Between a quadcopter's arm and its motor sits a plastic guard, and plastic creeps under screws. I need a metal seat under the guard's hub so that the clamp runs through metal only.

Measure from the motor's axis. Below is the arm, a tube 10 mm wide with 1 mm walls. Above is the hub, 41 mm across and flat. Four metal sleeves, 6 mm outside, pass through the hub and stand on the seat, 6.7 mm along and 6.7 mm across from the axis. An M3 screw runs through each, tightened to about 500 N, just beside the arm. One more M3 bolt on the axis has its head on the seat.

Keep it below 2 mm thick and 45 mm across, and light, as it rides at the arm's tip. The rotor's pull is 16 N. 80 a year.

The seat is a 42 mm disc of 1.5 mm sheet, 0.5 mm larger than the hub all round, so the hub's edge is bonded all the way round.

The sleeves press down beside the arm's walls and bend the disc across the arm. At most, two of them make 2 x 500 x 2.2 = 2,200 N mm. The weakest section lies on the axis, where 22.6 mm of width remains between the holes. Its modulus is 8.5 mm³, so the stress reaches about 260 MPa. That is close to where 6061 yields, so the disc is 7075-T6.

Four 8 mm holes, 15 mm from the axis, take out mass between the screws. The five screw holes are 3.4 mm. It is laser-cut flat, with no further shaping, and epoxy holds it to the hub so that guard and seat go on as one.

CAD program (CadQuery, mm):

```python
"""Motor seat. Bonded under the guard's hub. The motor stands on it through four sleeves and the guard's bolt bears on it, so that no screw clamps nylon."""

import cadquery as cq

FRAME_T = 1.5
M3_HOLE = 3.4
MOTOR_PCD = 19
MOTOR_SEAT_D, MOTOR_SEAT_HOLE, MOTOR_SEAT_HOLE_R = 42, 8, 15  # lightening holes

seat = (
    cq.Workplane("XY")
    .circle(MOTOR_SEAT_D / 2)
    .extrude(FRAME_T)
    .faces(">Z")
    .workplane(origin=(0, 0, FRAME_T))
    .hole(M3_HOLE)
    .polarArray(MOTOR_PCD / 2, 45, 360, 4)
    .hole(M3_HOLE)
    .faces(">Z")
    .workplane(origin=(0, 0, FRAME_T))
    .polarArray(MOTOR_SEAT_HOLE_R, 0, 360, 4)
    .hole(MOTOR_SEAT_HOLE)
)

result = seat
```
